- Closes and carries one end of the sheet metal fascia across the top of a press brake.
- Datum: the ram's middle plane (y = 0, positive to the rear) and the inner face of the fascia's lower fold (z = 0).
- Fascia: 2 mm sheet, folded with 3 mm inside radii. Its front's inner face is at y = −199, its top's at z = 532. The top runs back to y = 305.
- Next to it stands a cylinder hood with a 2 mm wall, which ends at y = −45. M8 screws come through that wall at y = −120, z = 29 and 144. Nuts can't be reached.
- The ram moves between y = −30 and 30, up to z = 188.
- Weight to carry: about 27 kg.
- 300 a year, painted, indoors.

The piece has to join a thin folded sheet to a thin wall, with screws from one side only. A flat plate of S235, laser cut and welded into the fascia's end, can hold the threads itself. At 8 mm thick it gives M8 a full diameter of engagement, ample for 27 kg on two screws.

Its outline is an L. The front limb lies against the hood's wall and stops at y = −45, which leaves 15 mm to the moving ram. Above the ram a limb 40 mm high runs back to y = 295 and keeps the fascia's top flat.

The two front corners have 4 mm radii, so they clear the sheet's 3 mm bends and the plate seats on the flats. A 20 mm radius relieves the inner corner.

The part in CadQuery (millimetres):

```python
"""Fascia end, drawn flat: x is the brief's y, y is the height above the floor (the brief's z = 0 lies at y = 3491), and z runs through the thickness."""

import cadquery as cq

PRESS_TOP = 4025
HOOD_FOOT = 3130
HOOD_BACK = 305
FASCIA_FRONT = -200
HOOD_HIGH = PRESS_TOP - HOOD_FOOT
FASCIA_BOLTS = [(-120, HOOD_FOOT + HOOD_HIGH / 2 + side * 115 / 2) for side in (-1, 1)]
FASCIA_END = [(FASCIA_FRONT + 1, 3491), (-45, 3491), (-45, PRESS_TOP - 42), (HOOD_BACK - 10, PRESS_TOP - 42), (HOOD_BACK - 10, PRESS_TOP - 2),
              (FASCIA_FRONT + 1, PRESS_TOP - 2)]
THICK = 8

result = (
    cq.Workplane("XY")
    .polyline(FASCIA_END)
    .close()
    .extrude(THICK)
    .edges("|Z and <X")
    .fillet(4)
    .edges("|Z")
    .edges(cq.selectors.NearestToPointSelector((-45, PRESS_TOP - 42, THICK / 2)))
    .fillet(20)
    .faces(">Z")
    .workplane(origin=(0, 0, 0))
    .pushPoints(FASCIA_BOLTS)
    .hole(8)
)
```
